This level cross shaft turns a lifting linkage through 74°, driven by one lever and passing the torque to two cranks. Measured from its middle, ball bearings of 25 x 52 x 15 mm have their inner sides at 190 mm each way; the cranks, 19.05 mm wide with 32 mm bores, start at 150 mm each way; the lever, 25.4 mm wide with a 38 mm bore, covers 88.1 to 113.5 mm on one side. All three bores have 10 mm keyways, which must line up. At peak a rod loads the lever with 7.9 kN, 50 mm from the axis and 122 mm from the middle, which makes 393 N m; each crank takes about half. It works indoors, and 400 are needed a year.

The rod sits close to one bearing, so the rod alone puts 7.9 x 319 / 395 = 6.4 kN on it. At the lever's outer edge this bends the shaft with 534 N m, or 99 MPa on 38 mm, before the keyway's notch. That calls for 42CrMo4 rather than mild steel.

I turn it with steps that grow from the ends inward, 25, 32 and 42 mm, with one of 38 mm for the lever on its side, so the lever goes on first and the crank after it, each against a shoulder. The seats are 0.05 mm over the bores. I expect that press fit to carry the torque alone, to be tested, while the keys set the angles. Outboard of each seat the shaft is 0.2 mm under the bore, so a hub slides freely until its last stretch. The three keyways are milled 5 mm deep in one line, in one clamping. The bearing seats are 25.01 mm for a light press.

CAD program (build123d, mm):

```python
"""Front shaft."""

from build123d import *

T19 = 19.05
T25 = 25.4
LEAD_IN = 0.5
HUB_PRESS = 0.05
SIDE_IN = 190
BELL_X = 150
BELL_BORE = 32
BELL_KEY = (10, 8, 28)
LEVER_X = 88.1
LEVER_BORE = 38
LEVER_KEY = (10, 8, 36)
KEY_DEPTH = {5: (3, 2.3), 10: (5, 3.3)}  # DIN 6885: in the shaft, in the hub
FRONT_BAR = 42
SHAFT_RELIEF = 0.2
BEARING = (25, 52, 15)
SIDES = (-1, 1)  # left, right


def turned(profile, mode=Mode.ADD):
    """Revolves (diameter, z) points about Z."""
    with BuildSketch(Plane.XZ) as section:
        Polygon(*[(d / 2, z) for d, z in profile], align=None)
    revolve(section.sketch, Axis.Z, mode=mode)


def pressed_seat(bore, start, length, end):
    """From a shoulder at end, eased as far as the hub, which is pressed home to start."""
    eased = bore - SHAFT_RELIEF
    return [(eased - 1, end), (eased, end - LEAD_IN), (eased, start + length + 2), (bore + HUB_PRESS, start + length), (bore + HUB_PRESS, start)]


SHAFT_END = SIDE_IN + BEARING[2]
SHAFT_SEAT = [(BEARING[0] - 1, SHAFT_END), (BEARING[0] + 0.01, SHAFT_END - LEAD_IN), (BEARING[0] + 0.01, SIDE_IN), *pressed_seat(BELL_BORE, BELL_X, T19, SIDE_IN)]
LEVER_SEAT = pressed_seat(LEVER_BORE, LEVER_X, T25, BELL_X)
BELL_KEYS = [(s * (BELL_X + T19 / 2), BELL_BORE, BELL_KEY) for s in SIDES]  # the lever key's straight flank spans its hub; a crank key's ends 0.5 short of each face
FRONT_KEYS = [*BELL_KEYS, (LEVER_X + T25 / 2, LEVER_BORE, LEVER_KEY)]
bar = FRONT_BAR
right = SHAFT_SEAT + LEVER_SEAT
keys = FRONT_KEYS

with BuildPart() as shaft:
    turned([(0, SHAFT_END), *right, (bar, right[-1][1]), (bar, -BELL_X), *[(d, -z) for d, z in SHAFT_SEAT[::-1]], (0, -SHAFT_END)])
    for z, seat, (width, _, length) in keys:
        with BuildSketch(Plane.YZ.offset(seat / 2 - KEY_DEPTH[width][0])), Locations((0, z)):
            SlotOverall(length, width, 90)
        extrude(amount=bar, mode=Mode.SUBTRACT)

result = shaft.part
```
